We need the centre of a gear puller's yoke. A forcing screw, M14 x 1.5, runs through it and pushes on a shaft with up to 25 kN, so the hub is driven upward by that much and twisted by about 29 N m. It passes the pull to three S355 plates.

Take the screw's axis and the plates' mid-height as datum. The plates stand from -17.5 to +17.5 mm. Each has a saddle of 15 mm inside radius that covers 43 degrees, and the saddles are spaced at 120 degrees. Midway between them a jaw's head comes to rest against the hub, at 15 mm radius and 6 mm above mid-height. The screw's head, 15 mm across flats, can come down on the top face. Expect oil, dirt and thousands of full pulls. Quantity is 10,000 a year.

The hub has to be a long nut and a good thing to weld to, so it is S355, turned and drilled from 30 mm bright bar. It is tapped only after welding, because the heat would distort a finished thread, and then blackened.

At 30 mm long it holds about 19 turns of thread. Each has some 33 mm2 of flank, so 25 kN presses them with 40 MPa, which soft steel takes if it is oiled. The wall between thread and saddle is 8 mm.

The top sits flush with the plates and has a 4 mm bevel, which the weld fills flush. That weld takes the prying of the arms, hence the deeper bevel. The bottom ends 5 mm above the plates' lower edge. With its 3 mm bevel, that leaves a corner for a fillet. Chamfers of 0.5 mm lead the tap and the screw in.

CAD program (FreeCAD, mm):

```python
"""Hub. Here z = 0 is at half its own height, 2.5 mm above the plates' mid-height."""

import FreeCAD as App
import Part
from FreeCAD import Vector

THREAD_D = 14
HUB_D, HUB_H, MOUTH = 30, 30, 0.5  # flush above; it ends short of the plates below, which leaves a corner to weld in
TOP_BEVEL, WELD_BEVEL = 4, 3  # take the welds above and below

base = Vector(0, 0, -HUB_H / 2)
hub = Part.makeCylinder(HUB_D / 2, HUB_H, base)
hub = hub.makeChamfer(TOP_BEVEL, [e for e in hub.Edges if e.BoundBox.ZMin > 0])
hub = hub.makeChamfer(WELD_BEVEL, [e for e in hub.Edges if e.BoundBox.ZMax < 0])

hub = hub.cut(Part.makeCylinder(THREAD_D / 2, HUB_H, base))
mouths = [
    e
    for e in hub.Edges
    if isinstance(e.Curve, Part.Circle) and abs(e.Curve.Radius - THREAD_D / 2) < 1e-6
]
result = hub.makeChamfer(MOUTH, mouths)
Part.show(result)
```
